A 26 mm torch cable passes through the hollow roll joint of a robot's forearm. This part leads it from the turning shaft, through the reducer, to the standing rear cover, and keeps the reducer side sealed from the cable's passage.

All distances run rearward from the shoulder inside the shaft's socket:

- Shaft: 50 mm bore, with a socket 55 mm across and 14 mm deep. The part turns with it.
- Reducer: 57 mm bore up to 78 mm, turning at up to 50 times the shaft's speed. No contact is allowed.
- Rear cover: a 55 × 68 × 8 lip seal from 85 to 93 mm.
- Beyond it, from 95 mm, a standing mouth with a 50 mm bore.

The shaft turns ±190° at up to 300°/s. The cable slides and rubs inside. 1,500 a year.

The passage is 50 mm on both sides, so the tube keeps a 50 mm bore and gives the cable no step to catch on. The outside is 54.96 mm. That slips into the 55 mm socket with room for adhesive, and clears the reducer's bore by 1 mm all round.

It is 94 mm long: 14 mm bonded in the socket, and the rear end 1 mm past the seal and 1 mm short of the standing mouth. Both ends of the bore flare to 52.4 mm over 4 mm, so no sharp edge meets the cable.

I turn it from drawn 6061 tube, which leaves little to remove for a 2.5 mm wall. The seal's lip would soon groove bare aluminium, so the tube is hard anodised, 30 µm thick. Half of that layer grows outward, so I turn the outside to 54.93 mm and the anodising brings it to 54.96 mm. At 300°/s the lip slides at only 0.14 m/s.

The model, in build123d:

```python
"""Guide tube. z runs rearward; the shoulder inside the shaft's socket is at z = -132."""

from build123d import *

FIT = 0.04  # off the diameter of a spigot
CASE_COVER = -31
J4_OUTPUT = -126
TUBE_D = 55
TUBE_BORE = 50
SHAFT_FLANGE = 7
ASIDE = Mode.PRIVATE


def turned(points, place=Location(), mode=Mode.ADD):
    """Revolves a section of (radius, height) about the z axis of a place."""
    solid = place * Solid.revolve(Face(Wire.make_polygon([(r, 0, z) for r, z in dict.fromkeys(points)])), 360, Axis.Z)
    return solid if mode == ASIDE else add(solid, mode=mode)


def sleeve(bore, d, low, high, edge=0):
    return [(bore / 2, low), (d / 2 - edge, low), (d / 2, low + edge), (d / 2, high - edge), (d / 2 - edge, high), (bore / 2, high)]


TUBE_ENDS = (J4_OUTPUT - SHAFT_FLANGE + 1, CASE_COVER - 7)
TUBE_SECTION = [(TUBE_BORE / 2, TUBE_ENDS[0] + 4), *sleeve(TUBE_BORE + 2.4, TUBE_D - FIT, *TUBE_ENDS, 0.8), (TUBE_BORE / 2, TUBE_ENDS[1] - 4)]
section = TUBE_SECTION

with BuildPart() as part:
    turned(section)

result = part.part
```
